Each drone stands on four straight legs that lean out 18 degrees, two to a skid. We need 2,000 a year.

Work from the skid's axis, up along the leg. The lower fitting takes 16 mm tube from 8 to 34 mm and grips it from 22 mm up; below that its bore widens to 16.6 mm at the seat. The upper socket, also bored 16 mm, grips from 306.8 mm up to a seat at 337.3 mm. Both seats are ledges 1.5 mm wide that the tube's ends stand on.

The worst landing puts three times the aircraft's weight on one end of a skid. The nearer leg then takes up to 354 N straight up at the skid, while the skid is free to slide sideways. The leg should spring back from that. A lamp is tied to the outside of some legs. Grass, gravel and dry weather. The customer's workshop changes legs by loosening the clamps.

Because the leg leans, the landing bends it. The sideways part is 354 x sin 18° = 109 N, acting 307 mm below the socket: 33.6 N m. That alone bends the foot 13 mm off the leg's line. The push along the leg, 354 x cos 18° = 337 N, takes this to 16 mm and, at that lever, adds 5.3 N m: 38.9 N m in all. A 16 mm tube with 0.8 mm wall has a section modulus of 138 mm³, so it sees 281 MPa, and about 9 MPa more from the push along it. Aluminium 7075-T6 yields near 500 MPa and springs back. 6061-T6, at 276, would yield and stay bent.

The foot moves out about 15 mm at that load, which softens the landing.

The rest is a straight saw cut from stock tube, with no holes to start a crack. The length is 329.3 mm, so both ends stand on their ledges and the clamps need not hold the aircraft's weight by friction. The 0.8 mm wall rests fully on the 1.5 mm ledge. The tube is anodised against wet grass and scratches.

CAD program (CadQuery, mm):

```python
"""Leg tube. z runs up along the leg from the tube's lower end, which lies 8 mm from the skid's axis."""

import math
import cadquery as cq

LOWER_Z = 336
LEG_WALL = 0.8
LEG_D = 16
SPLAY = 18
SLEEVE_D = 20
SKID_Z = SLEEVE_D / 2
TEE_SEAT = 8
SOCKET_SEAT = 5.5
LEG_L = (LOWER_Z - SKID_Z) / math.cos(math.radians(SPLAY)) - TEE_SEAT - SOCKET_SEAT

result = (
    cq.Workplane("XY")
    .circle(LEG_D / 2)
    .circle(LEG_D / 2 - LEG_WALL)
    .extrude(LEG_L)
)
```
